Body of a two-wheeled combat robot; 5 a year. Millimetres: x from rear face, y left from centre, z from underside.

- Drum: axis x 75.5, z 20.5; sweeps Ø39, y −38 to 39.5.
- Its right mount, slid in from the front: flange Ø20×1.5, flats 18 apart, outer face y −40.5, three M2 on Ø12; three motor leads go inboard.
- Its left bearing: 13×5, flange 15×1, starting at y 40.5.
- Wheels: Ø45, axle x 27, z 21.6, |y| 38.2–48; M3 set screws, turned from below, start at |y| 42.7, z 20.6 and slant 18° inward going down.
- Gearboxes: 12×10×9, faces at |y| 35.5; clamp screws M2, x 27±8.2, |y| 29.5.
- Lid at z 41: M3 at (6.2, ±31.3), (48.5, ±39.8).
- Inside: pack 45×17×12; board 33×44, M2 at x 35±13, y ±19; controller 22×13×5.2; switch 12×12×5, turned from outside.
- Lock pin: Ø4, left side, x 62.1, z 24.7.
- Lead cover: 1.4 thick, on the right cheek's inner face, x 56.4–65.2, z 18.5–38.8; dropped in from above, its tongue in the leads' slot.
- Loads: 700 N downward at either drum end; 100 N knocks from side and rear.

One ABS print carries everything, since five a year pay for no tool and every joint would be a weak point. It is printed floor down, so that the bending stress from blows on the two cheeks beside the drum runs along the layers. The cheeks are 4 mm thick with two raised 1 mm panels. 700 N at the drum axis acts 21 mm ahead of the tub: 14,700 N mm on 4 × 41²/6 = 1,120 mm³ is 13 MPa.

A fork on the right cheek, open to the front, takes the mount's flange, so its screws take the tilting moment but not the downward load itself. The left bearing's seat prints undersize and is reamed from outside. The motor leads get a 1.5 mm deep groove in the right cheek and a slanted slot in the top of the front wall.

Walls are 3 mm at the rear, 2.5 at the front and 2 at the sides, on a 1.6 mm floor. The gearboxes lie in open saddles. The screws of lid, clamps, switch and board go into heat-set brass inserts, because threads cut in ABS would not last repeated repairs.

CAD program (build123d, mm):

```python
"""Chassis."""

import math
from collections import namedtuple
from build123d import *

SIDES = (-1, 1)  # right, left
TUB_L, TUB_W, TUB_H = 54.5, 75, 41
TUB_CORNER = 2
WALL, REAR_WALL, FLOOR = 2, 3, 1.6
THIN_WALL = 1  # the lips of the slots and openings
INNER_Y = TUB_W / 2 - WALL
VENT_CENTRE_Z, VENT_W = -44, 2.4
VENTS = ((81.3, 59), (75.8, 42))  # outer radius and span of the arched slots
PORT_X, PORT_EDGE, PORT_L, PORT_H = 4, 3, 7, 9  # triangular openings
SILL_DROP, PORT_RIM = 2.8, 1.5  # behind those lips
WHEEL_X, WHEEL_Z, TRACK = 27, 21.6, 87
DRUM_X, DRUM_Z = 75.5, TUB_H / 2
CHEEK_Y, CHEEK_T, CHEEK_EDGE = 40.5, 4, 0.5
NOSE_R, BROW_R = 13, 5
BROW_ANGLE, CHIN_ANGLE = 20, 45
WELL_X, WELL_CORNER = 52, 10  # the wheel wells; the front wall stands on the same plane
PANEL_T, PANEL_INSETS = 1, (2, 3)
PANEL_Y = CHEEK_Y + CHEEK_T + PANEL_T * len(PANEL_INSETS)
BROW_X = DRUM_X + (NOSE_R - (TUB_H - DRUM_Z) * math.cos(math.radians(BROW_ANGLE))) / math.sin(math.radians(BROW_ANGLE))
CHIN_X = DRUM_X + (NOSE_R - DRUM_Z * math.cos(math.radians(CHIN_ANGLE))) / math.sin(math.radians(CHIN_ANGLE))
LID_SCREWS = [(x, side * y) for x, y in ((6.2, 31.3), (48.5, 39.8)) for side in SIDES]
BOSS_L, BOSS_W, BOSS_H, BOSS_R = 10, 8, 3.6, 3  # rear screw bosses
DRUM_ANGLE = -5
WHEEL_D = 42
WHEEL_W = 9
LOCK_Z = 5.3
LOCK_SLANT = 18
KEY_WAY_W, BACKING_W, BACKING_T, BACKING_Z = 2.6, 5, 1.5, 7  # the key's groove in the side wall, and the block behind it
PLAY = 0.3
LEAD_IN = 0.3
PUSH_PLAY = 0.2
M2_CLEAR = 2.4
M3_CLEAR = 3.4
M2_INSERT_D, M3_INSERT_D, INSERT_L, M2_DEPTH, M3_DEPTH = 3, 4, 3, 4.4, 3.8  # heat-set inserts, and room for the screws' tips
N20_H = 12
N20_W = 10
N20_SHAFT_D = 3
N20_FLAT = 2.5
N20_WALL_HOLE = 5
SADDLE_L, SADDLE_W, SADDLE_Z, ARCH_W, ARCH_H = 22.6, 12, 25, 13, 11.6
CLAMP_SCREW_X = 8.2
SADDLE_Y = INNER_Y - SADDLE_W / 2
CLAMP_SCREWS = [(WHEEL_X + end * CLAMP_SCREW_X, side * SADDLE_Y) for side in SIDES for end in SIDES]
Bearing = namedtuple("Bearing", "bore d width inner_d rim flange_d flange_t")
LEFT_BEARING = Bearing(4, 13, 5, 6.9, 1, 15, 1)  # F624ZZ, static rating 490 N
SEAT_UNDER = 0.1
MOUNT_PCD, MOUNT_SINK_D, MOUNT_GRIP = 12, 4.4, 2.8
MOUNT_D = 20
MOUNT_FLATS = 18
MOUNT_T = 1.5
LEAD_ANGLE = 165
LEAD_R = 5.9
FORK_R, FORK_REAR, FORK_FRONT, FORK_ENTRY, LEDGE_Z = 11.2, 7, 5, 0.8, 19.5  # the fork on the cheek that takes the flange
GROOVE_DEPTH = 1.5
GROOVE_W = 4.8
GROOVE_X = 62.2
GROOVE_Z = 35.3
CROSSING_X, CROSSING_ANGLE, CROSSING_W, CROSSING_MOUTH, GUSSET = 54.8, 120, 1.8, 3, 1.8
COVER_T = 1.4
COVER_TOP = 38.8
COVER_LAND = 0.4
TONGUE_L = 5
GROOVE_Y = -CHEEK_Y - GROOVE_DEPTH / 2
PIN_R = 14
PIN_ANGLE = -12.5
PIN_D = 4
PIN_SHANK_L = PANEL_Y - CHEEK_Y
BATTERY_T = 12
BAY_T = 13
BAY_L = 46
BAY_RIB = 1.6
BAY_Z = 10
BATTERY_X = REAR_WALL + BAY_T / 2
BOARD_X = 35
BOARD_Z = 6
BOARD_HOLES = [(end * 13, side * 19) for side in SIDES for end in SIDES]
POST_D = 6.2
SWITCH_SIZE = 12
SWITCH_Z = 32.2
SWITCH_HOLE_X = 3.3
SWITCH_HOLE_Y = 3.2
SWITCH_X, SWITCH_Y = 9.6, -29
SWITCH_SCREWS = [(SWITCH_X + SWITCH_HOLE_X, SWITCH_Y + side * SWITCH_HOLE_Y) for side in SIDES]
PHASE_WIRE = 1.2
BEND = 3.2
M2_SEATS = [*((x, y, SADDLE_Z) for x, y in CLAMP_SCREWS), *((x, y, SWITCH_Z) for x, y in SWITCH_SCREWS), *((BOARD_X + x, y, BOARD_Z) for x, y in BOARD_HOLES)]
ON_BASE = (Align.CENTER, Align.CENTER, Align.MIN)
HANGING = (Align.CENTER, Align.CENTER, Align.MAX)


def polar(radius, angle, x=0, y=0):
    return x + radius * math.cos(math.radians(angle)), y + radius * math.sin(math.radians(angle))


def across(x, y, z, side):
    """A plane on a cross axis of the robot, its normal pointing to that side."""
    return Plane((x, y, z), x_dir=(1, 0, 0), z_dir=(0, side, 0))


def tub_outline():
    y = TUB_W / 2
    with BuildSketch() as outline:
        Polygon((0, TUB_CORNER - y), (TUB_CORNER, -y), (TUB_L, -y), (TUB_L, y), (TUB_CORNER, y), (0, y - TUB_CORNER), align=None)
    return outline.sketch


def well_corners():
    return (WELL_X - WELL_CORNER, TUB_H), (WELL_X, TUB_H - WELL_CORNER), (WELL_X, WELL_CORNER), (WELL_X - WELL_CORNER, 0)


def cheek_outline(inset=0):
    upper, lower = polar(NOSE_R, 90 - BROW_ANGLE, DRUM_X, DRUM_Z), polar(NOSE_R, CHIN_ANGLE - 90, DRUM_X, DRUM_Z)
    with BuildSketch() as outline:
        with BuildLine():
            Polyline(upper, (BROW_X, TUB_H), *well_corners(), (CHIN_X, 0), lower)
            RadiusArc(lower, upper, -NOSE_R)
        make_face()
        fillet(outline.vertices().sort_by_distance((BROW_X, TUB_H))[0], BROW_R)
        if inset:
            offset(amount=-inset, kind=Kind.INTERSECTION)
    return outline.sketch


def port_outlines():
    low, high = PORT_EDGE, TUB_H - PORT_EDGE
    with BuildSketch() as outlines:
        Polygon((PORT_X, low), (PORT_X + PORT_L, low), (PORT_X, low + PORT_H), align=None)
        Polygon((PORT_X, high), (PORT_X, high - PORT_H), (PORT_X + PORT_L, high), align=None)
    return outlines.sketch


def vent_cutter(radius, span):
    """An arched slot; behind its lip the sill slopes down into the tub"""
    sill = radius - VENT_W
    with BuildPart() as cutter:
        with BuildSketch(Plane.XZ):
            with Locations((0, VENT_CENTRE_Z)):
                Polygon((0, sill), (THIN_WALL, sill), (REAR_WALL, sill - SILL_DROP), (REAR_WALL, radius), (0, radius), align=None)
        revolve(axis=Axis((0, 0, VENT_CENTRE_Z), (1, 0, 0)))
        Box(2 * TUB_L, span, TUB_H, align=ON_BASE, mode=Mode.INTERSECT)
    return cutter.part


def flange_outline(play=0):
    """The motor mount's flange; on the cheek its flats face up and down."""
    with BuildSketch() as outline:
        Circle((MOUNT_D + play) / 2)
        Rectangle(2 * MOUNT_D, MOUNT_FLATS + play, mode=Mode.INTERSECT)
    return outline.sketch


def groove_corners(shift=0):
    """The way of the motor's leads on the right cheek, as (x, z); shift moves it to the inside of its first bend."""
    start = polar(shift, LEAD_ANGLE - 90, *polar(LEAD_R, LEAD_ANGLE, DRUM_X, DRUM_Z))
    x, z = GROOVE_X + shift, GROOVE_Z + shift
    return start, (x, start[1] + (x - start[0]) * math.tan(math.radians(LEAD_ANGLE))), (x, z), (CROSSING_X, z)


def crossing_outline(length, play=0):
    """Plan of the slot through the front wall."""
    with BuildSketch() as outline:
        with Locations((CROSSING_X, GROOVE_Y)):
            Rectangle(length, CROSSING_W - play, CROSSING_ANGLE, align=(Align.MIN, Align.CENTER))
        with Locations((0, -CHEEK_Y)):
            Rectangle(2 * DRUM_X, TUB_W, align=Align.MIN, mode=Mode.INTERSECT)
    return outline.sketch


def cover_section():
    """The lead cover's blade as (y, z); its bevelled foot wedges it against the cheek."""
    foot = LEDGE_Z - COVER_T + COVER_LAND
    with BuildSketch() as section:
        with Locations((-CHEEK_Y, 0)):
            Polygon((0, foot), (COVER_LAND, foot), (COVER_T, LEDGE_Z), (COVER_T, COVER_TOP), (0, COVER_TOP), align=None)
    return section.sketch


PIN_X, PIN_Z = polar(PIN_R, DRUM_ANGLE + PIN_ANGLE + 180, DRUM_X, DRUM_Z)
GEARMOTORS_AT = [Location(across(WHEEL_X, side * INNER_Y, WHEEL_Z, side)) * Rot(0, 0, 90 - side * 90) for side in SIDES]
WHEELS_AT = [at * Pos(0, 0, (TRACK + WHEEL_W) / 2 - INNER_Y) * Rot(0, 180, 0) for at in GEARMOTORS_AT]
LOCK_AT = Pos(0, N20_FLAT - N20_SHAFT_D / 2, LOCK_Z) * Rot(LOCK_SLANT - 90, 0, 0)
LOCKS_AT = [at * LOCK_AT for at in WHEELS_AT]

saddle_x = WHEEL_X - SADDLE_L / 2
with BuildPart() as chassis:
    # Tub, front bulkhead and cheeks with their raised panels
    extrude(tub_outline(), TUB_H)
    with BuildSketch(Plane.XZ):
        Polygon(*well_corners(), (TUB_L, 0), (TUB_L, TUB_H), align=None)
    extrude(amount=CHEEK_Y, both=True)
    for side in SIDES:
        outer = side * (CHEEK_Y + CHEEK_T)
        extrude(Plane.XZ.offset(-outer) * cheek_outline(), CHEEK_T, dir=(0, -side, 0))
        rim = chassis.edges().filter_by_position(Axis.Y, outer - 0.01, outer + 0.01)
        chamfer([e for e in rim if e.center().X > WELL_X + 1], CHEEK_EDGE)
        for step, inset in enumerate(PANEL_INSETS, 1):
            extrude(Plane.XZ.offset(-outer) * cheek_outline(inset), step * PANEL_T, dir=(0, side, 0))
    with Locations((REAR_WALL, 0, FLOOR)):
        Box(WELL_X - REAR_WALL, 2 * INNER_Y, TUB_H, align=(Align.MIN, Align.CENTER, Align.MIN), mode=Mode.SUBTRACT)

    # Arched slots in the rear wall, triangular openings in the sides
    for radius, span in VENTS:
        add(vent_cutter(radius, span), mode=Mode.SUBTRACT)
    extrude(Plane.XZ * port_outlines(), TUB_W, both=True, mode=Mode.SUBTRACT)
    # A narrow rebate inside each opening leaves its lip
    with BuildSketch(Plane.XZ):
        add(port_outlines())
        offset(amount=PORT_RIM)
        with Locations((REAR_WALL, FLOOR)):
            Rectangle(TUB_L, TUB_H - BOSS_H - FLOOR, align=Align.MIN, mode=Mode.INTERSECT)
    extrude(amount=TUB_W / 2 - THIN_WALL, both=True, mode=Mode.SUBTRACT)

    # Rear bosses for the lid screws
    with BuildSketch(Plane.XY.offset(TUB_H)) as bosses:
        with Locations(*[(REAR_WALL, side * (INNER_Y - BOSS_W / 2)) for side in SIDES]):
            Rectangle(BOSS_L - REAR_WALL, BOSS_W, align=(Align.MIN, Align.CENTER))
        fillet([v for v in bosses.vertices().group_by(Axis.X)[-1] if abs(v.Y) < INNER_Y - BOSS_R], BOSS_R)
    extrude(amount=-BOSS_H)

    # Saddles: the gearbox lies on the bed of a channel, its boss in the wall
    for side in SIDES:
        with BuildSketch(Plane.XZ.offset(-side * SADDLE_Y)) as saddle:
            with Locations((WHEEL_X, FLOOR)):
                Rectangle(SADDLE_L, SADDLE_Z - FLOOR, align=(Align.CENTER, Align.MIN))
                half = ARCH_W / 2
                Polygon((-half, 0), (half, 0), (half, ARCH_H - half), (0, ARCH_H), (-half, ARCH_H - half), align=None, mode=Mode.SUBTRACT)
            with Locations((WHEEL_X, WHEEL_Z)):
                Rectangle(N20_W + PLAY, N20_H, mode=Mode.SUBTRACT)
            chamfer(saddle.vertices().group_by(Axis.Y)[-1].sort_by(Axis.X)[1:3], LEAD_IN)
        extrude(amount=SADDLE_W / 2, both=True)
        with Locations(across(WHEEL_X, side * INNER_Y, WHEEL_Z, -side)):
            CounterSinkHole(N20_WALL_HOLE / 2, N20_WALL_HOLE / 2 + LEAD_IN, WALL, 90)

    # A groove under each axle lets a key reach the wheel's set screw from below
    with Locations(*[(WHEEL_X, side * INNER_Y, FLOOR) for side in SIDES]):
        Box(BACKING_W, 2 * BACKING_T, BACKING_Z - FLOOR, align=ON_BASE)
    with Locations(*[at * Pos(0, KEY_WAY_W / 2) for at in LOCKS_AT]):
        Box(KEY_WAY_W, 2 * KEY_WAY_W, WHEEL_D, align=ON_BASE, mode=Mode.SUBTRACT)

    # Battery bay, the switch's shelf and the board's posts
    with BuildSketch(Plane.XY.offset(FLOOR)):
        with Locations((REAR_WALL, 0)):
            Rectangle(BAY_T + BAY_RIB, BAY_L + 2 * BAY_RIB, align=(Align.MIN, Align.CENTER))
            Rectangle(BAY_T, BAY_L, align=(Align.MIN, Align.CENTER), mode=Mode.SUBTRACT)
    extrude(amount=BAY_Z - FLOOR)
    bay_rim = chassis.edges().filter_by_position(Axis.Z, BAY_Z - 0.01, BAY_Z + 0.01).filter_by(Axis.Y)
    chamfer(bay_rim.sort_by_distance((BATTERY_X + BATTERY_T / 2, 0, BAY_Z))[0], LEAD_IN)
    with BuildSketch(Plane.XZ.offset(INNER_Y)):
        Polygon((saddle_x, SWITCH_Z), (SWITCH_X, SWITCH_Z), (SWITCH_X, SADDLE_Z), (saddle_x, SADDLE_Z - saddle_x + SWITCH_X), align=None)
    extrude(amount=INNER_Y + SWITCH_Y + SWITCH_SIZE / 2, dir=(0, 1, 0))
    with Locations(*[(BOARD_X + x, y, FLOOR) for x, y in BOARD_HOLES]):
        Cylinder(POST_D / 2, BOARD_Z - FLOOR, align=ON_BASE)

    # Holes for the heat-set inserts
    with Locations(*[(x, y, TUB_H) for x, y in LID_SCREWS]):
        CounterSinkHole(M3_INSERT_D / 2, M3_INSERT_D / 2 + LEAD_IN, INSERT_L, 90)
        Hole(M3_CLEAR / 2, M3_DEPTH)
    with Locations(*[(x, y, TUB_H) for x, y in LID_SCREWS if x < BOSS_L]):
        Hole(M3_CLEAR / 2, BOSS_H)
    with Locations(*M2_SEATS):
        CounterSinkHole(M2_INSERT_D / 2, M2_INSERT_D / 2 + LEAD_IN, INSERT_L, 90)
        Cylinder(M2_CLEAR / 2, M2_DEPTH, align=HANGING, mode=Mode.SUBTRACT)

    # Right cheek: the motor mount's screws
    with Locations(across(DRUM_X, -PANEL_Y, DRUM_Z, -1)):
        with PolarLocations(MOUNT_PCD / 2, 3):
            CounterBoreHole(M2_CLEAR / 2, MOUNT_SINK_D / 2, PANEL_Y - CHEEK_Y - MOUNT_GRIP, PANEL_Y - CHEEK_Y)
    # A fork, open to the front, locates and clocks the mount's flange, and takes the downward load off its screws
    with BuildSketch(Plane.XZ.offset(CHEEK_Y)):
        with Locations((DRUM_X, DRUM_Z)):
            Circle(FORK_R)
        with Locations((DRUM_X - FORK_REAR, 0)):
            Rectangle(FORK_REAR + FORK_FRONT, TUB_H, align=Align.MIN, mode=Mode.INTERSECT)
        with Locations((TUB_L, 0)):
            Rectangle(DRUM_X + FORK_FRONT - TUB_L, LEDGE_Z, align=Align.MIN)
        add(cheek_outline(), mode=Mode.INTERSECT)
        with Locations((DRUM_X, DRUM_Z)):
            add(flange_outline(PUSH_PLAY), mode=Mode.SUBTRACT)
            jaw, mouth = (MOUNT_FLATS + PUSH_PLAY) / 2, FORK_FRONT - FORK_ENTRY
            Polygon((0, -jaw), (mouth, -jaw), (FORK_FRONT, -jaw - FORK_ENTRY), (FORK_FRONT, jaw + FORK_ENTRY), (mouth, jaw), (0, jaw), align=None, mode=Mode.SUBTRACT)
    extrude(amount=MOUNT_T, dir=(0, 1, 0))
    # The leads' groove and slot; a gusset shuts the corner below them, and a notch in the ledge takes the cover's foot
    with BuildSketch(Plane.XZ.offset(CHEEK_Y)):
        with BuildLine():
            FilletPolyline(*groove_corners()[:-1], (CROSSING_X - GROOVE_DEPTH, GROOVE_Z), radius=BEND * PHASE_WIRE)
        trace(line_width=GROOVE_W)
    extrude(amount=GROOVE_DEPTH, dir=(0, -1, 0), mode=Mode.SUBTRACT)
    with BuildSketch(Plane.XY.offset(LEDGE_Z)):
        Polygon((TUB_L, -CHEEK_Y), (TUB_L + GUSSET, -CHEEK_Y), (TUB_L, GUSSET - CHEEK_Y), align=None)
    extrude(amount=GROOVE_Z - GROOVE_W / 2 - LEDGE_Z)
    with BuildSketch(Plane.XY.offset(GROOVE_Z - GROOVE_W / 2)):
        add(crossing_outline(2 * TONGUE_L))
        with Locations((TUB_L, -CHEEK_Y)):
            Rectangle(THIN_WALL, CROSSING_MOUTH, align=(Align.MAX, Align.MIN))
    extrude(amount=TUB_H, mode=Mode.SUBTRACT)
    extrude(Plane.YZ.offset(TUB_L + GUSSET) * cover_section(), DRUM_X - MOUNT_D / 2 - TUB_L - GUSSET + PLAY, dir=(1, 0, 0), mode=Mode.SUBTRACT)

    # Left cheek: the bearing's seat, with a recess for its flange, and the lock pin's hole
    with Locations(across(DRUM_X, CHEEK_Y, DRUM_Z, -1)):
        CounterBoreHole((LEFT_BEARING.d - SEAT_UNDER) / 2, LEFT_BEARING.flange_d / 2 + 2 * PLAY, LEFT_BEARING.flange_t, PANEL_Y - CHEEK_Y)
        with Locations((0, 0, -LEFT_BEARING.flange_t)):
            Cone(LEFT_BEARING.d / 2 - LEAD_IN, LEFT_BEARING.d / 2 + LEAD_IN, 2 * LEAD_IN, align=HANGING, mode=Mode.SUBTRACT)
    with Locations(across(PIN_X, PANEL_Y, PIN_Z, 1)):
        CounterSinkHole(PIN_D / 2, PIN_D / 2 + LEAD_IN, PIN_SHANK_L, 90)

result = chassis.part
```
